- Backbone of a syringe pump; 1,000 a year.
- Datum: foot's middle on the rear face; (x,height), depth forward, mm.
- Host screws: M3, (21.5,122), (-21.5,5).
- Carriage, 53 wide, back at depth 12.75: slides on vertical 5 mm rods, x ±27.7, depth 16.75. Keys reach the left rod at heights 22.3, 64.3.
- Valve at (-4.75,104.5), depth 12.5: spigot 12.94, collar 16x2.5, M3 at x ±11.
- NEMA 17 motors behind, (-4.75,104.5), (7,29.5): pilot 22x2, M3 at (-15.5,15.5), (15.5,-15.5) from each axis. Lower shaft: depth 11, pinion 10 across.
- Gear, (13.9,45): 26 across, to depth 7. Its bearing cage: flange 17, flats 15, depth 7.1-8.1; then spigot 14.04, pressed.
- Flush rear cover 42x54x3.5, corners R5, centre (7,35.5): M3 (-8.5,57), (-8.5,14); 3 mm dowels (-1.5,57), (23.5,25).
- Rear M3 standoffs: (26,103.3), (26,5.5), (-26,76), (-26,18). Stop screw: M3, (-20,46).
- Load: 132 N upward, 13.5 ahead of the valve's seat.

The two sliding rods need straight, parallel ways, and everything else needs a thick wall between them. A channel gives both in one section. I saw it from aluminium 6061-T6 profile, mill it from behind and in front, drill the key holes from the left, and anodise it.

Each rib has a 90° V-way, finished on a 45° fixture. The ribs are 5.5 mm thick. With a 1.5 mm radius at the V's root, 1.9 mm of rib remains there.

The web is 12.5 mm. Behind the valve that puts its seat in the right plane. At the gear it takes the cover, the wheel and the cage's flange in steps, and still leaves 4.4 mm of wall to press the cage into. The flange's pocket is 15.1 mm wide, so its flats turn the cage the right way.

The valve's recess is 2.55 mm deep for a 2.5 mm collar, so the valve beds on the web and not on its collar. The host's screw heads sink into 3.5 mm counterbores, clear of the moving carriage.

The model, in CadQuery:

```python
"""Plate."""

from math import cos, radians, sin, tan
import cadquery as cq

THREADS = {3: (0.5, 2.5)}
M3_CLEAR = 3.4
LEAD_IN = 0.3
EDGE_BREAK = 0.2
DRILL_POINT = 140
PLATE_W, PLATE_H, WEB, RIB_DEPTH, CHANNEL_W, BEVEL = 65, 127, 12.5, 21.5, 54, 3
WAY_HALF, WAY_ROOT_R = 4.25, 1.5
WAY_DEPTH, WAY_APEX = WEB + WAY_HALF, CHANNEL_W / 2 + WAY_HALF
PANEL_HOLES = [(21.5, 122), (-21.5, 5)]
PANEL_CBORE_D, PANEL_CBORE_DEPTH = 6.5, 3.5
SYRINGE_X = -4.75
VALVE_Z = 104.5
VALVE_AT, MOTOR_AT = (SYRINGE_X, VALVE_Z), (7, 29.5)
MOTOR_W = 42
MOTOR_L = 33.5
CORNER_STEP = 2.5
MOTOR_PITCH = 31
PILOT_D = 22
PILOT_SEAT = 2.3
MOTOR_BOLTS = [(-MOTOR_PITCH / 2, MOTOR_PITCH / 2), (MOTOR_PITCH / 2, -MOTOR_PITCH / 2)]
MOTOR_BOLT_L = 40
BOLT_TAP = MOTOR_BOLT_L - (MOTOR_L - CORNER_STEP) + 0.8
MODULE = 0.5
MOTOR_TEETH = 18
WHEEL_TEETH = 50
STAGE_LEAN = 24
CENTRES = MODULE * (MOTOR_TEETH + WHEEL_TEETH) / 2
PINION_AT = (MOTOR_AT[0] + CENTRES * sin(radians(STAGE_LEAN)), MOTOR_AT[1] + CENTRES * cos(radians(STAGE_LEAN)))
COVER_W, COVER_H, COVER_T, COVER_R, COVER_GAP = 42, 54, 3.5, 5, 0.2
COVER_AT = (MOTOR_AT[0], MOTOR_AT[1] + (COVER_H - MOTOR_W) / 2)
COVER_SCREWS = [(-8.5, 57), (-8.5, 14)]
COVER_DOWELS = [(-1.5, 57), (23.5, 25)]
COVER_TAP = 5.5
DOWEL_D = 3
DOWEL_HOLE = 6
WHEEL_POCKET_D = 27
WHEEL_POCKET = 7
MOTOR_POCKET_D, MOTOR_POCKET = 12, 11.5
CAGE_D = 14
CAGE_FLANGE, CAGE_FLANGE_D, CAGE_FLATS = (WHEEL_POCKET + 0.1, WHEEL_POCKET + 1.1), 17, 15
CAGE_POCKET, CAGE_POCKET_R = (CAGE_FLATS + 0.1, CAGE_FLANGE_D + 0.6), 4.4  # it takes the cage's flange by its flats, so the cage cannot turn
CAR_FOOT = 16.3
GIB_SCREW_RISES = (6, 48)
KEY_HOLE_D = 2.5
STOP_X = -20
STOP_AT = (STOP_X, 46)
VALVE_L = 20.5
VALVE_SCREWS = [(-11, 0), (11, 0)]
VALVE_SCREW_L = 25
VALVE_TAP = VALVE_SCREW_L - VALVE_L + 0.8
SPIGOT_D = 13
RETAINER_D = 16
RETAINER_T = 2.5
RECESS_D, RECESS = RETAINER_D + 0.3, RETAINER_T + 0.05  # the plate shuts in the retainer's collar, so it cannot back out
STANDOFFS = [(26, 103.3), (26, 5.5), (-26, 76), (-26, 18)]
STANDOFF_TAP = 6.8


def shifted(points, by):
    return [(x + by[0], y + by[1]) for x, y in points]


def turned(points):
    return cq.Workplane("XZ").polyline(points).close().revolve(360, (0, 0), (0, 1))


def point_length(d, angle=DRILL_POINT):
    return d / 2 / tan(radians(angle / 2))


def drilled_depth(d, tapped_depth):
    """Full-diameter depth of a blind tapped hole."""
    return tapped_depth + 1.6 * THREADS[d][0]


def bore(d, depth, lead=LEAD_IN, pointed=False):
    """A hole that goes down from z = 0, with a lead-in."""
    return turned([(0, 0), (d / 2 + lead, 0), (d / 2, -lead), (d / 2, -depth),
                   (0, -depth - pointed * point_length(d))])


def tapped(d, depth):
    """A blind tapped hole that goes down from z = 0."""
    core, deep = THREADS[d][1], drilled_depth(d, depth)
    return turned([(0, 0), (d / 2 + EDGE_BREAK, 0), (d / 2, -EDGE_BREAK), (d / 2, -depth), (core / 2, -depth),
                   (core / 2, -deep), (0, -deep - point_length(core))])


def from_front(hole, points, depth=WEB):
    """The hole at each point of a face that looks to the front."""
    return (
        cq.Workplane("XY", origin=(0, 0, depth))
        .pushPoints(points)
        .eachpoint(lambda loc: hole.val().moved(loc), True)
    )


def from_back(hole, points, depth=0):
    """The hole at each point of a face that looks to the rear."""
    return from_front(hole.rotate((0, 0, 0), (1, 0, 0), 180), points, depth)


def rounded_pocket(at, width, height, radius, depth):
    return cq.Workplane("XY").center(*at).rect(width, height).extrude(depth).edges("|Z").fillet(radius)


def plate_section():
    """The right half of the channel as (x, depth)."""
    half, inner = PLATE_W / 2, CHANNEL_W / 2
    return [(half, 0), (half, RIB_DEPTH - BEVEL), (half - BEVEL, RIB_DEPTH), (inner, RIB_DEPTH),
            (inner, WAY_DEPTH + WAY_HALF), (WAY_APEX, WAY_DEPTH), (inner, WEB)]


KEY_HOLES = [(CAR_FOOT + rise, WAY_DEPTH) for rise in GIB_SCREW_RISES]

right = plate_section()
plate = (
    cq.Workplane("XZ")
    .polyline(right + [(-x, depth) for x, depth in reversed(right)])
    .close()
    .extrude(-PLATE_H)
    .edges("|Y")
    .filter(lambda e: abs(abs(e.Center().x) - WAY_APEX) < 0.01)
    .fillet(WAY_ROOT_R)
)

# Panel holes and the valve's seat
plate = (
    plate.copyWorkplane(cq.Workplane("XY", origin=(0, 0, WEB)))
    .pushPoints(PANEL_HOLES)
    .cboreHole(M3_CLEAR, PANEL_CBORE_D, PANEL_CBORE_DEPTH)
    .cut(from_front(bore(RECESS_D, RECESS), [VALVE_AT]))
    .cut(from_front(bore(SPIGOT_D, WEB), [VALVE_AT], WEB - RECESS))
    .cut(from_front(tapped(3, VALVE_TAP), shifted(VALVE_SCREWS, VALVE_AT)))
)

# Ways for the key to the gib's screws
plate = (
    plate.copyWorkplane(cq.Workplane("YZ", origin=(-PLATE_W / 2, 0, 0)))
    .pushPoints(KEY_HOLES)
    .circle(KEY_HOLE_D / 2)
    .cutBlind((PLATE_W - CHANNEL_W) / 2)
)

# From behind: valve motor, standoffs and stop screw
plate = (
    plate.cut(from_back(bore(PILOT_D + 0.05, PILOT_SEAT), [VALVE_AT]))
    .cut(from_back(tapped(3, BOLT_TAP), shifted(MOTOR_BOLTS, VALVE_AT)))
    .cut(from_back(tapped(3, STANDOFF_TAP), STANDOFFS))
    .cut(from_back(bore(3, WEB, EDGE_BREAK), [STOP_AT]))
)

# Gear case
plate = (
    plate.cut(rounded_pocket(COVER_AT, COVER_W + 2 * COVER_GAP, COVER_H + 2 * COVER_GAP, COVER_R + COVER_GAP, COVER_T))
    .copyWorkplane(cq.Workplane("XY"))
    .pushPoints([MOTOR_AT])
    .circle(MOTOR_POCKET_D / 2)
    .cutBlind(MOTOR_POCKET)
    .copyWorkplane(cq.Workplane("XY"))
    .pushPoints([PINION_AT])
    .circle(WHEEL_POCKET_D / 2)
    .cutBlind(WHEEL_POCKET)
    .cut(rounded_pocket(PINION_AT, *CAGE_POCKET, CAGE_POCKET_R, CAGE_FLANGE[1]))
    .cut(from_back(bore(CAGE_D, WEB), [PINION_AT], CAGE_FLANGE[1]))
    .cut(from_back(tapped(3, BOLT_TAP - COVER_T), shifted(MOTOR_BOLTS, MOTOR_AT), COVER_T))
    .cut(from_back(tapped(3, COVER_TAP), COVER_SCREWS, COVER_T))
    .cut(from_back(bore(DOWEL_D, DOWEL_HOLE, pointed=True), COVER_DOWELS, COVER_T))
)

result = plate
```
